On a gun lift, a drag chain full of hoses rises to the moving carriage, and this piece hangs the chain's end bracket from a carriage arm. The datum is the arm's lower edge, on its flat outer face. The arm has two M6 threads, 16 and 43 mm above the datum, one over the other. The steel bracket is 37 mm wide and 38 mm high; its top edge lies 7 mm below the datum, and its near cheek stands 3 mm out from the plane of the arm's face. The line through the two threads runs 14 mm from one upright edge of that cheek and 23 mm from the other. The chain's centre is 46 mm out from that face. With hoses, the chain pulls down with up to 50 N when the carriage reverses, all day long. Two per machine make 240 a year.

The gap between arm and bracket is 3 mm, so a flat strip of 3 mm S235 fills it without a single fold. It is laser-cut and welded to the bracket's cheek, and the M6 screws hold it to the arm.

The strip is 72 mm long. It laps the bracket by 10 mm for the weld and ends 12 mm above the upper screw. Its 28 mm width fits on the 37 mm cheek and takes large washers under the screw heads.

The weakest place is at the arm's lower edge, where the strip loses its support. There, 50 N at 44.5 mm from the strip's middle gives 2.2 N m, and 28 x 3²/6 = 42 mm³ makes that 53 MPa, well below the steel's yield; the weld's life under constant reversals is to be tested. The holes are 6.6 mm and lie against the arm, which backs them up.

The model, in CadQuery:

```python
"""Chain hanger. z is up; the origin lies 58 mm above the arm's lower edge, in the middle of the strip's width and thickness."""

import cadquery as cq

CLEAR = {3: 3.4, 4: 4.5, 5: 5.5, 6: 6.6, 8: 9, 10: 11}  # clearance holes
BRACKET_T = 3
BAR_Z = 1705
SOCKET_H = 38
MOVING_END = (-226, 1621)
HANGER_ZS = (1663, 1690)

low, high = MOVING_END[1] + SOCKET_H / 2 - 10 - BAR_Z, HANGER_ZS[1] + 12 - BAR_Z

strip = (
    cq.Workplane("YZ")
    .center(0, (low + high) / 2)
    .rect(28, high - low)
    .extrude(BRACKET_T / 2, both=True)
    .edges("|X")
    .fillet(2)
)
holes = (
    cq.Workplane("YZ")
    .pushPoints([(0, z - BAR_Z) for z in HANGER_ZS])
    .circle(CLEAR[6] / 2)
    .extrude(BRACKET_T, both=True)
)

result = strip.cut(holes)
```
